We need the upper body of a toy beetle. It closes the gear room, keeps the legs from lifting, and carries the shell and jaws. It should look like gold metal. Millimetres from the crown gear's axis and the floor, x forward, y left.

- Deck: meets it at z 17.6. Bosses with 1.6 holes end at z 16.2, at (25.1, 0) and (-20.7, ±6.15); 1.4 screws come up through them to z 20.1.
- Leg roots, 4.2 wide, swing ±23° over (-13.9, ±13.5), (1.5, ±16.9), (16.6, ±15.4), tops at z 19.7.
- Dark gear cover inside, up to z 22.8; its tail, z 21.8 at x -16.5, needs holding down.
- Shell: 1.8 pegs above the three screws, ending at z 20.9. It stands on their 2.7 shoulders, at z 22.5 in front and 22.8 behind.
- Jaw tenons, 2.4 wide, 3 deep, z 17.65 to 21.2, at (26.15, ±6), turned 20°. Wall hits: 13 N.

300,000 a year, used indoors.

ABS moulds well in thin walls and takes both metallic paint and solvent cement. The paint leaves bare the sockets for pegs and jaws, where the cement must reach the plastic, and the shoes that the legs rub on. The sides are 0.9 mm thick and the dome 1.0 mm, measured upright.

The six leg windows are open at the lower edge. The mould's core forms them without slides, and the frame drops over legs that are already fitted. Under each lintel hangs a crowned shoe, 0.12 mm above the leg's root, which stops the root lifting.

Three 2.8 mm bosses stand on the deck's bosses. Their 1.05 mm pilots give the screws 3.9 mm of thread, and sockets above them take the shell's pegs.

The jaws' sockets open downward, and their flanks lean 3° so that the mould can shut off on them. Each has an end wall, so a wall hit is not left to the cement alone. A peg ends 0.1 mm over the gear cover's tail. Openings in the dome let the dark cover show through as spots.

The model, in CadQuery:

```python
"""Frame."""

import math
import cadquery as cq

WALL, PLATE = 0.9, 1.0  # of frame and belly; of door, deck and gear cover
DRAFT = 1
PLAY = 0.15  # between moulded pieces, which hold 0.1
GEAR_Z = 14.2
GEAR_WIDTH = 2.9
GEAR_TOP = GEAR_Z + GEAR_WIDTH
EYE_Z = GEAR_TOP + 0.3  # the legs' eyes lie on the cranks' bosses
SEAM_Z = 17.6  # deck against frame
ROOT_Z = 17.9  # underside of the leg roots, beyond their ramps
LINTEL_Z = 20.4
COVER_Z = 20.8  # underside of the gear cover's spine, over motor, crown and board
COVER_TOP = COVER_Z + PLATE
CRANK = (0.4, 20, 0.5)
REAR_IDLER = (0.4, 18, 0.5)
FRONT_IDLER = (0.4, 16, 0.5)
PINION = (0.4, 9, 0.2)  # on the transfer gear
REVERSER = (0.4, 11, 0.2)
THROW, PIN_LAG = 2.5, 1.3  # the crank pin stands so many degrees behind a tooth, which sets left and right half a turn apart
SIDES = {"right": -1, "left": 1}
CRANK_AT = {"rear": (-13.9, 7.2), "middle": (1.5, 10.3), "front": (16.6, 9.1)}
IDLER_AT = {"rear": (-5.9, 7.2), "front": (9.0, 9.1)}
TRANSFER_AT = (-5.55, 1.55)
REVERSER_AT = (-8.25, -1.6)  # on the right side only
GUIDE_OUT = {"rear": 6.3, "middle": 6.6, "front": 6.3}  # guide pin, outboard of its crank
GUIDE_BOSS_R = 1.5
PHASE = 155  # of the left rear crank's pin
TIMING = {(side, row): way * (PHASE + 180 * ((side == "right") != (row == "middle"))) for side, way in SIDES.items() for row in CRANK_AT}
OUTLINE = [(27.9, 0), (27.2, 3.1), (25.4, 8.0), (23.2, 9.9), (22.2, 14.1), (20.6, 15.2), (12.8, 17.2), (10.8, 14.2),
           (7.8, 14.2), (6.1, 17.7), (-2.8, 17.5), (-3.9, 13.7), (-6.8, 13.1), (-8.4, 16.1), (-19.8, 11.3),
           (-20.1, 9.1), (-26.1, 7.0), (-24.4, 3.8)]
BAYS = [((22.2, 14.1), (12.8, 17.2)), ((6.1, 17.7), (-2.8, 17.5)), ((-8.4, 16.1), (-19.8, 11.3))]
BAY_EAVE, BAY_SLOPE = 21.7, 48  # each leg bay has a sloping roof
NOSE_EAVE, NOSE_SLOPE = 18.6, 72
WINDOWS = {"rear": (-18.3, -9.6), "middle": (-2.0, 5.1), "front": (13.2, 20.3)}
SHOE, SHOE_R, TRACK_PLAY = (3.6, 2.0), 2.5, 0.12
LEDGE_Z = 22.5
BROW = [(23.2, 0), (23.6, 1.6), (25.7, 2.0), (24.0, 4.9), (19.6, 7.4), (19.2, 20), (-30, 20)]  # the dome ends here
SPOTS = [[(0, 11.2), (2.6, 7.2), (6.5, 7.4), (8.2, 9.6), (7.0, 11.8), (4.3, 12.1)],
         [(-1.4, 13.3), (-0.8, 12.4), (4.8, 13.3), (4.6, 14.5), (1.2, 14.5)],
         [(12.2, 9.1), (12.6, 6.5), (14.0, 5.6), (17.9, 7.7), (17.6, 10.2), (13.3, 10.5)],
         [(15.6, 3.9), (16.6, 2.3), (19.6, 1.0), (21.5, 2.5), (20.4, 4.4), (17.7, 5.4)],
         [(12.7, 13.0), (13.1, 11.7), (17.8, 11.4), (17.6, 12.6), (15.6, 13.2)],
         [(5.2, 3.6), (7.8, 2.4), (11.6, 3.2), (10.6, 6.4), (8.2, 6.2)],
         [(-13.5, 6.6), (-7.0, 5.6), (-0.4, 6.1), (-1.5, 7.9), (-6.1, 9.7), (-11.2, 8.9)],
         [(-7.3, 1.8), (-4.5, 0.7), (1.4, 1.0), (2.8, 3.0), (-2.8, 3.9)],
         [(-16.4, 2.0), (-11.8, 1.4), (-8.0, 3.9), (-12.4, 4.8)]]
MIDDLE_SPOTS = [[(17.0, 0), (14.3, 2.0), (13.2, 0)], [(11.9, 1.2), (9.6, 1.6)]]
SCREWS_AT = [(25.1, 0), (-20.7, 6.15), (-20.7, -6.15)]
PILOT = 1.05
BOSS_D = 2.8
BOSS_Z = 16.2
PEG_D, PEG_Z, PEG_SHOULDER_D = 1.8, 20.8, 2.8
PEG_SHOULDERS = [LEDGE_Z, 22.8, 22.8]  # the shell stands on three pegs
HOLD_DOWN_X, HOLD_DOWN_D = -16.5, 1.6  # a peg in the dome keeps the gear cover's tail down
OVER_BACK = 28  # higher than the back is at any peg
BACK = [(-31, 21.6, 5.2), (-14, 27.3, 5.6), (1, 29.1, 5.7), (14, 28.5, 5.1), (23, 26.0, 4.1), (35, 19.4, 3.5)]
BACK_GAUGE, BACK_HALF = 18, 21
FRAME_SINK, FRAME_WALL = 1.4, 1.0  # the frame's dome under the shell's top, and its wall, measured upright
MANDIBLE_AT, MANDIBLE_TURN = (26.15, 6.0), 20
TENON_WIDTH, TENON_TOP, TENON_DEPTH = 2.4, 21.2, 3.0  # cemented on its flanks, top and end in a socket behind the wall
TENON_LEAN = 3  # its flanks narrow upward, and the frame's mould shuts off on that slope
MORTISE = (TENON_DEPTH + 0.1, TENON_WIDTH + PLAY, TENON_TOP + 0.1)  # depth, width at its open underside, and roof
ROOT_THICK = 1.9
RAMP_FROM, RAMP_TO = 2.4, 9.2  # the root climbs from its eye, so that the foot rises 2.3 mm as the leg slides out for its return
RAMP = (ROOT_Z - EYE_Z) / (RAMP_TO - RAMP_FROM)
PIVOT_Z = EYE_Z + ROOT_THICK / 2 - RAMP * RAMP_FROM  # where the ramp's middle line meets the pin
STOP_GAP = 0.1  # from motor, switch or gear cover to the rib or peg that stops it


def whole(half):
    """A left half from nose to tail and its mirror image, counter-clockwise."""
    return [*half, *[(x, -y) for x, y in reversed(half) if y]]


def plate(x, y, length, width):
    """The corners of a rectangle about x, y."""
    return [(x + i * length / 2, y + j * width / 2) for i, j in ((1, -1), (1, 1), (-1, 1), (-1, -1))]


def inset(points, by):
    """A counter-clockwise polygon with each side moved inward."""
    moved = []
    for a, b, c in zip(points[-1:] + points[:-1], points, points[1:] + points[:1]):
        first, second = (cq.Vector(p[1] - q[1], q[0] - p[0]).normalized() for p, q in ((a, b), (b, c)))
        corner = cq.Vector(*b) + (first + second) * (by / (1 + first.dot(second)))
        moved.append((corner.x, corner.y))
    return moved


def lofted(*levels):
    wires = [cq.Wire.makePolygon([cq.Vector(x, y, z) for x, y in points], close=True) for points, z in levels]
    return cq.Workplane(obj=cq.Solid.makeLoft(wires, True))


def drafted(points, start, end):
    """A prism that narrows from start to end."""
    narrow = inset(points, abs(end - start) * math.tan(math.radians(DRAFT)))
    return lofted((points, start), (narrow, end))


def post(d, start, end):
    """A round post that is d across at its end and widens toward its start."""
    height = abs(end - start)
    return cq.Workplane(obj=cq.Solid.makeCone(
        d / 2 + height * math.tan(math.radians(0.6)), d / 2, height,
        cq.Vector(0, 0, start), cq.Vector(0, 0, math.copysign(1, end - start))))


def back(sink):
    """All that lies under the beetle's back, lowered by sink."""
    wires = []
    for x, top, fall in BACK:
        z, drop = top - sink, fall * (BACK_HALF / BACK_GAUGE) ** 2
        wires.append(
            cq.Workplane("YZ", origin=(x, 0, 0))
            .moveTo(BACK_HALF, z - drop)
            .bezier([(0, z + drop), (-BACK_HALF, z - drop)], includeCurrent=True)
            .lineTo(-BACK_HALF, 0)
            .lineTo(BACK_HALF, 0)
            .close()
            .val()
        )
    return cq.Workplane(obj=cq.Solid.makeLoft(wires))


def roof(a, b, eave, slope, wall):
    """What a sloping roof over the wall from a to b takes away."""
    along = (cq.Vector(*b) - cq.Vector(*a)).normalized()
    out = cq.Vector(along.y, -along.x)
    normal = out * math.sin(math.radians(slope)) + cq.Vector(0, 0, math.cos(math.radians(slope)))
    middle = (cq.Vector(*a, eave) + cq.Vector(*b, eave)) * 0.5 - normal * wall
    return cq.Workplane(cq.Plane(middle, along, normal)).box(math.dist(a, b) + 4, 14, 5, centered=(True, True, False))


def frame_body(share):
    """The frame's outside (0), the room in it (1), or a body between the two."""
    wall = WALL * share
    body = drafted(inset(whole(OUTLINE), wall), SEAM_Z, 31).intersect(back(FRAME_SINK + FRAME_WALL * share))
    for a, b, eave, slope in [*[(*bay, BAY_EAVE, BAY_SLOPE) for bay in BAYS], (*OUTLINE[:2], NOSE_EAVE, NOSE_SLOPE)]:
        cut = roof(a, b, eave, slope, wall)
        body = body.cut(cut).cut(cut.mirror("XZ"))
    ledge = cq.Workplane(origin=(10, -19, LEDGE_Z - wall)).box(25, 38, 8, centered=False)
    return body.cut(ledge.cut(drafted(inset(whole(BROW), wall), LEDGE_Z - 1, 31)))


def guide_at(side, row):
    x, y = CRANK_AT[row]
    return x, SIDES[side] * (y + GUIDE_OUT[row])


def crowned(crest, back_z):
    """A bar along x from back_z to a round face, whose crest lies at this height."""
    way, half = math.copysign(1, crest - back_z), GUIDE_BOSS_R + 0.1
    edge = crest - way * (SHOE_R - math.sqrt(SHOE_R**2 - half**2))
    return (
        cq.Workplane("YZ")
        .moveTo(-half, edge)
        .threePointArc((0, crest), (half, edge))
        .lineTo(half, back_z)
        .lineTo(-half, back_z)
        .close()
        .extrude(SHOE[0], both=True)
    )


def boss_tie(x, y, start, end, width):
    """A rib from a screw's boss to the nearest wall."""
    corners = plate(x, y + math.copysign(1.7, y), width, 3.4) if y else plate(x + 1.7, 0, 3.4, width)
    return drafted(corners, start, end)


def at_mandible(part, side):
    return part.rotate((0, 0, 0), (0, 0, 1), side * MANDIBLE_TURN).translate((MANDIBLE_AT[0], side * MANDIBLE_AT[1], 0))


def mortise(side):
    depth, width, top = MORTISE
    lean, draft = ((top - SEAM_Z) * math.tan(math.radians(angle)) for angle in (TENON_LEAN, DRAFT))
    notch = lofted((plate(lean, 0, 2 * (depth + lean), width), SEAM_Z), (plate(0, 0, 2 * (depth - draft), width - 2 * lean), top))
    return at_mandible(notch, side)


def mandible_socket(side):
    """The cheeks and the end wall round a mortise. They hang from the frame's ledge, and above it run into the nose's boss."""
    depth, width, _ = MORTISE
    draft = (OVER_BACK - SEAM_Z) * math.tan(math.radians(DRAFT))
    plan = inset(plate(-depth / 2, 0, depth, width), -WALL - draft)
    block, tie = drafted(plan, OVER_BACK, SEAM_Z), drafted(plan, OVER_BACK, LEDGE_Z - WALL)
    return at_mandible(block.union(tie.translate((0, -side * WALL, 0))), side)


def meshed(gear, mate, at, near=0):
    """A mate (module, teeth, shift) at its place, turned into mesh with a gear (place, teeth, angle), nearest to an angle."""
    centre, teeth, angle = gear
    line, pitch = math.degrees(math.atan2(at[1] - centre[1], at[0] - centre[0])), 360 / mate[1]
    turn = line + 180 + (180 - teeth * (angle - line)) / mate[1]
    return at, mate[1], turn + pitch * round((near - turn) / pitch)


def train():
    """Place, teeth and angle of each gear, from the left rear crank on."""
    def on(side, at):
        return at[0], SIDES[side] * at[1]

    def crank(side, row, mate):
        return meshed(gears[f"{side} {mate} idler"], CRANK, on(side, CRANK_AT[row]), TIMING[side, row] + PIN_LAG)

    gears = {"left rear crank": (CRANK_AT["rear"], CRANK[1], PHASE + PIN_LAG)}
    gears["left rear idler"] = meshed(gears["left rear crank"], REAR_IDLER, IDLER_AT["rear"])
    gears["transfer"] = meshed(gears["left rear idler"], PINION, TRANSFER_AT)
    gears["reverser"] = meshed(gears["transfer"], REVERSER, REVERSER_AT)
    gears["right rear idler"] = meshed(gears["reverser"], REAR_IDLER, on("right", IDLER_AT["rear"]))
    gears["right rear crank"] = crank("right", "rear", "rear")
    for side in SIDES:
        gears[f"{side} middle crank"] = crank(side, "middle", "rear")
        gears[f"{side} front idler"] = meshed(gears[f"{side} middle crank"], FRONT_IDLER, on(side, IDLER_AT["front"]))
        gears[f"{side} front crank"] = crank(side, "front", "front")
    return gears


GEARS = train()


def pin_at(side, row):
    (x, y), _, angle = GEARS[f"{side} {row} crank"]
    turn = math.radians(angle - PIN_LAG)
    return x + THROW * math.cos(turn), y + THROW * math.sin(turn)


def track_z(row):
    """Midway between the deck's sill under a leg's root and the shoe over it: at this height the legs of the tripod that stands are level."""
    return PIVOT_Z + RAMP * max(math.dist(guide_at(side, row), pin_at(side, row)) for side in SIDES)


outside, room, between = frame_body(0), frame_body(1), frame_body(0.5)
frame = outside.cut(room)

for (x, y), shoulder in zip(SCREWS_AT, PEG_SHOULDERS):
    boss = (
        post(BOSS_D + 0.1, OVER_BACK, BOSS_Z)
        .union(post(PEG_SHOULDER_D + 2, OVER_BACK, shoulder - WALL))
        .translate((x, y, 0))
        .union(boss_tie(x, y, OVER_BACK, SEAM_Z, 2.6))
    )
    frame = (
        frame.union(boss.intersect(between))
        .union(post(BOSS_D, SEAM_Z, BOSS_Z).translate((x, y, 0)))
        .cut(post(PEG_SHOULDER_D + 0.1, OVER_BACK, shoulder).translate((x, y, 0)))
        .cut(post(PILOT, BOSS_Z, PEG_Z).translate((x, y, 0)))
        .cut(cq.Workplane(origin=(x, y, PEG_Z)).circle((PEG_D + PLAY) / 2).extrude(4))
    )

hold_down = post(HOLD_DOWN_D, OVER_BACK, COVER_TOP + STOP_GAP).translate((HOLD_DOWN_X, 0, 0))
frame = frame.union(hold_down.intersect(between))

for x0, x1 in WINDOWS.values():
    frame = frame.cut(
        cq.Workplane(origin=((x0 + x1) / 2, 0, SEAM_Z))
        .pushPoints([(0, side * 15.2) for side in SIDES.values()])
        .box(x1 - x0, 9.5, LINTEL_Z - SEAM_Z, centered=(True, True, False))
    )

for side, row in TIMING:
    crest = track_z(row) + ROOT_THICK / 2 + TRACK_PLAY
    shoe = crowned(crest, OVER_BACK).intersect(drafted(plate(0, 0, *SHOE), OVER_BACK, crest - 1))
    frame = frame.union(shoe.translate((*guide_at(side, row), 0)).intersect(outside))

for side in SIDES.values():
    frame = frame.union(mandible_socket(side).intersect(between))
for side in SIDES.values():
    frame = frame.cut(mortise(side))

spots = cq.Workplane(origin=(0, 0, LEDGE_Z - 1))
for spot in [[(x, side * y) for x, y in spot] for spot in SPOTS for side in SIDES.values()] + [whole(s) for s in MIDDLE_SPOTS]:
    spots = spots.polyline(spot).close()
frame = frame.cut(spots.extrude(10))

result = frame
```
